- The foot under each end of a gym machine's floor rail; it spreads the load onto a thin rubber sole.
- The rail above is 38.1 mm wide and runs over the middle of the foot.
- Worst load on one foot: about 3.5 kN down.
- Where the club allows drilling, M12 floor anchors hold the machine down through the feet. They must be reachable from above with a socket, beside the rail.
- People walk past in light shoes or barefoot.
- Indoors, mopped daily.
- Four per machine, 1200 a year.

I make the foot 76 mm along the rail and 120 mm across it. That spreads 3.5 kN to about 0.4 MPa on the rubber. The plate then overhangs the rail by 41 mm each side. At 6.35 mm thick it bends there at about 50 MPa, low for S235.

Two 13 mm anchor holes sit 42 mm either side of the middle. A 24 mm washer then clears the rail's side by 11 mm, which leaves room for the weld and a socket. Using one anchor on each side keeps the pull centred on the rail.

Corners of 12 mm radius are kinder to bare feet. The outline and holes are laser-cut in one go, the edges tumbled, and the plate is powder-coated with the frame it is welded to.

CAD program (FreeCAD, mm):

```python
"""Foot plate."""

import FreeCAD as App
import Part
from FreeCAD import Vector

SIDES = (-1, 1)  # left, right
PLATE = 6.35
M12_HOLE = 13
FOOT = (76, 120)
FOOT_R = 12
ANCHOR_PITCH = 84


def pair(pitch, middle=0):
    return [middle + s * pitch / 2 for s in SIDES]


holes = [(0, y) for y in pair(ANCHOR_PITCH)]

width, length = FOOT
plate = Part.makeBox(width, length, PLATE, Vector(-width / 2, -length / 2, 0))
corners = [e for e in plate.Edges if e.BoundBox.ZLength > PLATE / 2]
plate = plate.makeFillet(FOOT_R, corners)

drills = [Part.makeCylinder(M12_HOLE / 2, PLATE + 2, Vector(x, y, -1)) for x, y in holes]
result = plate.cut(drills)
Part.show(result)
```
